Sleeve of a QSFP-DD cage for one module. Millimetres; x from centreline, y mouth, z underside.

- 200,000 a year; dies cannot fold one flange past an upright.
- Bore 18.65 x 8.8 from z 0.25; panel opening 20 x 10.15.
- Latch tips y 17.9, pushed aside 0.75, 62.5 N each; stop face y 47.8 in a 1.2 deep top recess, 90 N.
- Board at z -0.4; plated 1.05 holes to suit; cold joint.
- Floor 17.35 wide to y 43.55; top z 0.25, then z 0 from y 9.1.
- Rear cover at y 70.25, slots z 1.35 to 3.65 for wall tabs, catch windows y 67 to 68.6, z 2.8.
- Contact springs: tongues to y 7.75, six above (pitch 2.9), two a side (3.6); barbs y 0.4 to 0.8, two above (x ±4.35), one a side (z 4.65).
- Heat sink boss 13.4 wide, y 10.7 to 47.6, through the top; base 16 wide.
- Clip at y 20 and 43.4 lifts 8 N an end: +x hooks at z 9.6, -x eyed feet at z 7.8.

Bore and panel opening leave 0.67 mm a side for wall and spring, so the sleeve is 0.25 mm sheet: half-hard stainless 304, yield 760 MPa, from a progressive die. Roof, walls and lips are one blank.

The latches are wall flaps 9 mm long. Pushed 0.75 aside they see 3 × 193,000 × 0.25 × 0.75/(2 × 81) = 670 MPa and spring back. Their pull strength is to be tested. The stop is a roof tab 10 mm wide; 90 N bends it with 86 N·mm, and it folds at 119.

Ten pins lie in the walls' planes, with eyes 1.2 mm wide that yield in the holes and shoulders that seat at z -0.4. The roof window is 13.8 wide, leaving a rim under the sink's base.

For the clip, the +x wall has two upright ears and the -x wall two hooks lanced out at 45°, so the pull draws the feet inward. The ears block the roof's fold, so it is made as separate flanges and the -x wall is split at y 30.25 for welding.

The part in CadQuery (millimetres):

```python
"""Cage."""

from math import copysign, cos, radians, sin, sqrt
import cadquery as cq

T = 0.25  # sheet and inner bend radius of cage, floor and rear cover
BORE_W = 18.65
BORE_H = 8.8
WIDTH, HEIGHT, LENGTH = BORE_W + 2 * T, BORE_H + 2 * T, 70.5
WALL_X, WALL_LO, WALL_HI, WALL_END = BORE_W / 2 + T / 2, 2 * T, HEIGHT - 2 * T, LENGTH - 2 * T
ROOF_W, SQUARE, RELIEF, RELIEF_DEEP, CORNER = BORE_W - 2 * T, (-90, T), 0.4, 0.25, 0.15
WINDOW_W, WINDOW_Y = 13.8, 10.5  # opening for the sink's boss
MARKS, MARK_D = [(8.4, 31.8), (8.4, 34.4)], 0.5
ARROW = [(9.6, 2.15), (11, 2.15), (11, 1.25)]  # three-cornered hole in the -x wall, in y and z
PIN_W, PIN_ARC, PIN_WEB, PIN_EYE, SHOULDER_W, STANDOFF = 1.2, 1.8, 0.31, 0.75, 1.9, 0.4
PIN_FIRST, PIN_PITCH, PIN_LAST, PIN_STAGGER = 17.9, 9, 55.5, 4.5
PINS = {1: [PIN_FIRST + i * PIN_PITCH for i in range(4)] + [PIN_LAST]}
PINS[-1] = [y - PIN_STAGGER for y in PINS[1]]
PIN_GAP = SHOULDER_W + 2 * RELIEF
FLAP_W, FLAP_SLOT, FLAP_TIP, FLAP_WINDOW, FLAP_CORNER = 3.6, 0.5, 17.9, (12.4, 18.7), 0.3
FLAP_ROOT, FLAP_SLIT, FLAP_BEND, FLAP_ANGLE, FLAP_R = 8.9, 0.32, 11.9, 7.7, 1
FLAP_SLOPE = (FLAP_TIP - FLAP_BEND - (FLAP_R + T) * sin(radians(FLAP_ANGLE))) / cos(radians(FLAP_ANGLE))
FLAP = [(FLAP_ANGLE, FLAP_R), FLAP_SLOPE]
STOP_Y, STOP_W, STOP_DROP = FLAP_TIP + 29.9, 10, 1.4
STOP_ROOT, STOP = STOP_Y + 2 * T, [(90, T), STOP_DROP - T]
BARS = (20, 43.4)
EAR_W, EAR_TOP, EYE_W, EYE_LO, EYE_HI = 4.5, 10.2, 2.7, 8.4, 9.6
NOTCH_W = EAR_W + 2 * RELIEF
SEAM_Y, SEAM_GAP = PINS[-1][2] - (PIN_GAP - RELIEF) / 2, 0.02
LOCK_ROOT, LOCK_LONG, LOCK_W, LOCK_RISE = 8.4, 1.2, 2, 45  # 0.8 proud; the clip's pull draws its foot in behind them
FLOOR_END = PINS[1][3] - PIN_GAP / 2
MOUTH_END = 9.25
MOUTH_LIP, LIP = [SQUARE, 0.4], [SQUARE, 1.5]
FLOOR_W = ROOF_W - 2 * MOUTH_LIP[1]
GUIDE_W, GUIDE_DEEP, GUIDE_Y = 0.9, LIP[1] - MOUTH_LIP[1], 17.4  # notches in -x lip and floor, which the welding jig's pin lines up
LUG_Z = 2.8
LUG_R = 0.4
CATCH_Y = 67
BARB_LONG, BARB_W, BARB_RISE = 1.3, 1.1, 16
TAB_END = 71.2
TAB_Z = 2.5
TAB_H = 2
TAB_EYE = (0.5, 0.8)
DART_LONG = 0.45
DART_ROOT = 0.8
DART_HOLE = (1, 0.5)
SLOT_W, SLOT_Y, SLOT_LONG = 1.6, 7.15, 1.7  # slots for the leaves' tongues
WIDE_PITCH, SIDE_LEAF_PITCH = 2.9, 3.6
WIDE = {"tongues": [(i - 2.5) * WIDE_PITCH for i in range(6)], "darts": [-1.5 * WIDE_PITCH, 1.5 * WIDE_PITCH]}
SIDE = {"tongues": [-SIDE_LEAF_PITCH / 2, SIDE_LEAF_PITCH / 2], "darts": [0]}
FROM_ROOT = (False, True, True)


def middle_line(start, heading, steps, t):
    """The middle line of bent sheet, as runs of (x, y, heading): two for a straight, three for a bend."""
    x, y, a = *start, radians(heading)
    runs = []
    for step in steps:
        run = [(x, y, a)]
        if isinstance(step, tuple):
            turn, r = radians(step[0]), copysign(step[1] + t / 2, step[0])
            run += [(x + r * (sin(a + b) - sin(a)), y + r * (cos(a) - cos(a + b)), a + b) for b in (turn / 2, turn)]
        else:
            run.append((x + step * cos(a), y + step * sin(a), a))
        runs.append(run)
        x, y, a = run[-1]
    return runs


def section(plane, start, heading, steps, t=T):
    """The section of bent sheet about its middle line."""
    runs = middle_line(start, heading, steps, t)
    left = [[(x - t / 2 * sin(a), y + t / 2 * cos(a)) for x, y, a in run] for run in runs]
    right = [[(x + t / 2 * sin(a), y - t / 2 * cos(a)) for x, y, a in run[::-1]] for run in runs[::-1]]
    end = [left[-1][-1], right[0][0]]
    sketch = plane.moveTo(*left[0][0])
    for run in [*left, end, *right]:
        sketch = sketch.threePointArc(*run[1:]) if len(run) == 3 else sketch.lineTo(*run[1])
    return sketch.close()


def patch(u0, u1, v0, v1, r=0):
    """A rectangle of sheet between its edges in y and z, with corners of radius r."""
    sheet = cq.Workplane("YZ").moveTo((u0 + u1) / 2, (v0 + v1) / 2).rect(u1 - u0, v1 - v0).extrude(T)
    return sheet.edges("|X").fillet(r) if r else sheet


def lens(radius):
    """A pointed oval about the middle of a pin's eye."""
    offset, middle = PIN_ARC - PIN_W / 2, -STANDOFF - PIN_EYE
    half, tip = radius - offset, sqrt(radius**2 - offset**2)
    return (
        cq.Workplane("YZ")
        .moveTo(0, middle - tip)
        .threePointArc((half, middle), (0, middle + tip))
        .threePointArc((-half, middle), (0, middle - tip))
        .close()
        .extrude(T)
        .edges("|X")
        .fillet(0.16)
    )


def pin():
    """An eye-of-needle pin with its shoulder."""
    shoulder = patch(-SHOULDER_W / 2, SHOULDER_W / 2, -STANDOFF, WALL_LO)
    return shoulder.union(lens(PIN_ARC)).cut(lens(PIN_ARC - PIN_WEB))


def spring_seats(plane, row):
    """The slots for an EMI spring's tongues, and the holes for its barbs."""
    return (
        cq.Workplane(plane)
        .pushPoints([(x, SLOT_Y) for x in row["tongues"]])
        .rect(SLOT_W, SLOT_LONG)
        .extrude(2 * T)
        .edges(cq.selectors.ParallelDirSelector(plane.zDir))
        .fillet(CORNER)
        .pushPoints([(x, DART_ROOT - DART_LONG / 2) for x in row["darts"]])
        .rect(*DART_HOLE)
        .extrude(2 * T)
    )


def lip_runs(side):
    """From and to of the lips that carry the floor."""
    ends = [MOUTH_END] + [y + s * PIN_GAP / 2 for y in PINS[side][:4] for s in (-1, 1)] + [FLOOR_END]
    return [(a, b) for a, b in zip(ends[::2], ends[1::2]) if b > a]


def wall(side):
    """The flat of a side wall, in y and z."""
    sheet = patch(0, WALL_END, WALL_LO, WALL_HI)
    sheet = sheet.union(patch(lip_runs(side)[-1][1] + RELIEF, WALL_END, 0, WALL_LO))
    sheet = sheet.union(patch(WALL_END - 1, TAB_END, TAB_Z - TAB_H / 2, TAB_Z + TAB_H / 2, LUG_R))
    for y in PINS[side]:
        sheet = sheet.union(pin().translate((0, y, 0)))
    reliefs = [y + s * (PIN_GAP - RELIEF) / 2 for y in PINS[side][:4] for s in (-1, 1)]
    sheet = sheet.pushPoints([(y, WALL_LO + RELIEF_DEEP - 1) for y in reliefs]).slot2D(2, RELIEF, 90).cutBlind(T)
    sheet = sheet.moveTo(LENGTH + 0.1, TAB_Z).rect(*TAB_EYE).cutBlind(T)

    middle = HEIGHT / 2
    sheet = sheet.cut(spring_seats(cq.Plane(origin=(0, 0, middle), xDir=(0, 0, -1), normal=(1, 0, 0)), SIDE))
    window_h = FLAP_W / 2 + FLAP_SLOT
    sheet = sheet.cut(patch(*FLAP_WINDOW, middle - window_h, middle + window_h, CORNER))
    sheet = sheet.cut(patch(FLAP_BEND, FLAP_TIP, middle - FLAP_W / 2, middle + FLAP_W / 2))
    slits = [((FLAP_ROOT + FLAP_TIP) / 2, (HEIGHT + s * (FLAP_W + FLAP_SLIT)) / 2) for s in (-1, 1)]
    sheet = sheet.pushPoints(slits).slot2D(FLAP_TIP - FLAP_ROOT, FLAP_SLIT).cutBlind(T)

    if side < 0:
        sheet = sheet.cut(cq.Workplane("YZ").polyline(ARROW).close().extrude(T))
        sheet = sheet.moveTo(SEAM_Y, WALL_HI - RELIEF_DEEP + 1).slot2D(2, RELIEF, 90).cutBlind(T)
    for y in BARS if side > 0 else ():
        sheet = sheet.union(patch(y - EAR_W / 2, y + EAR_W / 2, EYE_LO, EAR_TOP, 0.2))
        sheet = sheet.cut(patch(y - EYE_W / 2, y + EYE_W / 2, EYE_LO, EYE_HI, 0.1))
        ends = [(y + s * (EAR_W + RELIEF) / 2, WALL_HI - RELIEF_DEEP + 1) for s in (-1, 1)]
        sheet = sheet.pushPoints(ends).slot2D(2, RELIEF, 90).cutBlind(T)
    return sheet


def roof_openings():
    """Window, reliefs of stop and seam, slots, marks and the notches that the ears come from, in x and y."""
    plane = cq.Plane(origin=(0, 0, WALL_HI), xDir=(1, 0, 0), normal=(0, 0, 1))
    reach = WIDTH / 2 + 1
    return (
        cq.Workplane(plane)
        .moveTo(0, (WINDOW_Y + STOP_Y) / 2)
        .rect(WINDOW_W, STOP_Y - WINDOW_Y)
        .extrude(2 * T)
        .edges("|Z and <Y")
        .fillet(CORNER)
        .moveTo(0, (STOP_Y + STOP_ROOT) / 2)
        .rect(STOP_W, STOP_ROOT - STOP_Y)
        .extrude(2 * T)
        .pushPoints([(s * (STOP_W + RELIEF) / 2, STOP_ROOT + RELIEF_DEEP - 1) for s in (-1, 1)])
        .slot2D(2, RELIEF, 90)
        .extrude(2 * T)
        .union(spring_seats(plane, WIDE))
        .moveTo(-reach / 2, SEAM_Y)
        .rect(reach, RELIEF)
        .extrude(2 * T)
        .pushPoints(MARKS)
        .circle(MARK_D / 2)
        .extrude(2 * T)
        .pushPoints([(reach / 2, y) for y in BARS])
        .rect(reach, NOTCH_W)
        .extrude(2 * T)
    )


def barbs():
    """Each lanced barb: its wall, its root in y and z, the way to its free edge, its length, width and rise."""
    return [*[(side, CATCH_Y + BARB_LONG, LUG_Z, (-1, 0), BARB_LONG, BARB_W, BARB_RISE) for side in (1, -1)],
            *[(-1, y, LOCK_ROOT, (0, -1), LOCK_LONG, LOCK_W, LOCK_RISE) for y in BARS]]


# roof
cage = section(cq.Workplane("XZ"), (-WALL_X, WALL_HI), 90, [SQUARE, ROOF_W, SQUARE]).extrude(-LENGTH)
cage = cage.cut(roof_openings())

# stop tab
stop_plane = cq.Workplane("YZ", origin=(-STOP_W / 2, 0, 0))
cage = cage.union(section(stop_plane, (STOP_ROOT, HEIGHT - T / 2), 180, STOP).extrude(STOP_W))

for side in (1, -1):
    # wall
    cage = cage.union(wall(side).translate((side * WALL_X - T / 2, 0, 0)))

    # latch flap
    flap_plane = cq.Workplane("XY", origin=(0, 0, (HEIGHT - FLAP_W) / 2))
    flap = section(flap_plane, (WALL_X, FLAP_BEND), 90, FLAP).extrude(FLAP_W)
    flap = flap.faces(">Y").edges("not |Z").fillet(FLAP_CORNER)
    cage = cage.union(flap if side > 0 else flap.mirror("YZ"))

    for start, end, steps in [(0, MOUTH_END, MOUTH_LIP)] + [(*run, LIP) for run in lip_runs(side)]:
        # lip
        lip_plane = cq.Workplane("XZ", origin=(0, start, 0))
        lip = section(lip_plane, (WALL_X, WALL_LO), -90, steps).extrude(start - end)
        cage = cage.union(lip if side > 0 else lip.mirror("YZ"))

guide = cq.Workplane("XY").box(GUIDE_DEEP, GUIDE_W, T, centered=FROM_ROOT)
cage = cage.cut(guide.translate((-FLOOR_W / 2, GUIDE_Y, T / 2)))
seam = cq.Workplane("XY").box(T, SEAM_GAP, HEIGHT, centered=FROM_ROOT)
cage = cage.cut(seam.translate((-WIDTH / 2, SEAM_Y, HEIGHT / 2)))

for side, y, z, way, long, width, rise in barbs():
    root = cq.Plane(origin=(side * WALL_X, y, z), xDir=(0, *way), normal=(side, 0, 0))
    cage = cage.cut(cq.Workplane(root).box(long, width, T, centered=FROM_ROOT))
    barb = cq.Workplane(root).transformed(rotate=(0, -rise, 0)).box(long, width, T, centered=FROM_ROOT)
    cage = cage.union(barb)

result = cage
```
